A sapphire window, 60 mm across and 20 thick, must not stand directly on titanium. We need the piece between them, one per instrument, five a year.

Take the floor of the window's pocket as datum. The pocket is 60.25 mm across, with a 1.2 mm round corner at its floor. The floor has a 40 mm light opening, whose edge is broken to 41 mm. Between floor and window there are 2.2 mm of room at most.

At 6000 m the sea pushes the window onto this piece with 171 kN, and with 192 kN in the proof test, again on every cast. The window seals on its rim, so the piece stays dry. It must not creep, or shade the opening. Temperatures run from -2 to 40 °C.

The load decides the material. Bearing on the pocket's floor between 41 and 57.6 mm, the washer has 1286 mm², so it sees 133 MPa on average at depth and 149 in the test, with more at the worst spot. Acetal would flow at that. Glass-cloth phenolic laminate bears 345 MPa flatwise and is still softer than either neighbour, so it evens out small errors of the faces.

It is 2 mm thick, 60 mm outside like the window, and 41 mm in the bore, level with the broken edge. A 1.2 mm chamfer on the floor side clears the pocket's round corner; without it the washer would ride up on the corner and load the window at its rim.

It is turned from a sheet blank with the plies square to the axis, and faced on both sides, because the window needs a flat seat.

The model, in build123d:

```python
"""Seat washer. The window's side lies at z = 0; the chamfered side, which lies on the pocket's floor, is at z = SEAT_T."""

from build123d import *

EDGE = 0.5  # broken edge
WINDOW_D = 60
APERTURE = 40
POCKET_CORNER = 1.2
SEAT_T = 2


def half_section(points):
    """The outline of a turned piece, as (radius, z); a third number rounds that corner."""
    with BuildSketch(Plane.XZ) as section:
        Polygon(*[p[:2] for p in points], align=None)
        for r, z, rounding in (p for p in points if len(p) == 3):
            fillet(section.vertices().sort_by_distance((r, z, 0))[0], rounding)
    return section.sketch


SEAT_BORE = APERTURE + 2 * EDGE
SEAT_WASHER_RIM = [(WINDOW_D / 2 - POCKET_CORNER, SEAT_T), (WINDOW_D / 2, SEAT_T - POCKET_CORNER), (WINDOW_D / 2, 0)]

with BuildPart() as washer:
    revolve(half_section(SEAT_WASHER_RIM + [(SEAT_BORE / 2, 0), (SEAT_BORE / 2, SEAT_T)]), Axis.Z)

result = washer.part
```
